Two slotted light switches tell a wafer pre-aligner whether its lift is up or down. Something on the moving carriage has to shade them.

Datum: midway between two M3 threads in the carriage's face, y toward the switches, z up.
- Threads at y ±8. The carriage ends at y 15.
- Switch beams, with the lift down: z -1.2 and z 11.2, which is 12.35 mm apart. The stroke is 10 mm upward.
- The upper switch may see light only in the lowest 0.8 mm of the stroke, and the lower switch only in the highest 0.8 mm. Lift and rotor can collide from 1.8 mm up.
- Forks: mouth at y 19, bottom at y 25.5, slot 6 mm wide. The slot's middle is 0.6 mm in front of the carriage's face.
- The guide rail, 12 mm wide and centred on y 0, stands 5 mm in front of that face.
- 150 a year, for a cleanroom.

One vane serves both switches. It must cover both beams over the whole stroke except the last 0.8 mm at each end, so its height is 12.35 + 10 - 2 x 0.8 = 20.75 mm.

The vane is 9 mm wide and starts where the carriage ends. It reaches 5 mm into the forks and stays 1.5 mm short of their bottom. A strip 9 mm high carries it back across the two screws.

The flag is laser-cut from 1.2 mm 304 sheet and stays flat, so it needs no tooling. It is tumbled and passivated. At this thickness it runs in the middle of the slots, with 2.4 mm on either side. With M3 heads 3 mm high it stands 4.2 mm off the carriage and clears the rail by 0.8; 2 mm sheet would bring the heads onto the rail.

The holes are 3.2 mm. With 0.1 mm of play each way, the vane's tip can tilt by 0.1 x 24 / 8 = 0.3 mm, well inside the 1 mm between switching and collision. The outline is the same above and below the screws, so either face may lie against the carriage.

CAD program (CadQuery, mm):

```python
"""Lift flag, drawn flat. The origin is midway between the screws; x points away from the switches, y up, and z through the sheet.
Its vane shades both switches along the stroke. It sinks out of the upper one when the lift is down, and rises out of the lower one when it is up."""

import cadquery as cq

PLATE = 6.35
SHEET = 1.2
STROKE = 10
FLAG_HOLE = 3.2
FLAG_CORNER = 0.8
SWITCH_T = 6
LIFT_FLAG_W = 9
LIFT_FLAG_Y = (-24, 14)
LIFT_FLAG_SCREW_Y = 8
LIMIT_ZONE = 0.8  # a switch sees light only this near to its end of the stroke
LIFT_VANE_H = PLATE + SWITCH_T + STROKE - 2 * LIMIT_ZONE

tip, heel = LIFT_FLAG_Y
blank = cq.Workplane("XY", origin=(tip, 0, 0))
vane = blank.box(LIFT_FLAG_W, LIFT_VANE_H, SHEET, centered=(False, True, False))

result = (
    blank.box(heel - tip, LIFT_FLAG_W, SHEET, centered=(False, True, False))
    .union(vane)
    .edges("|Z")
    .fillet(FLAG_CORNER)
    .faces(">Z")
    .workplane(origin=(0, 0, 0))
    .pushPoints([(-LIFT_FLAG_SCREW_Y, 0), (LIFT_FLAG_SCREW_Y, 0)])
    .hole(FLAG_HOLE)
)
```
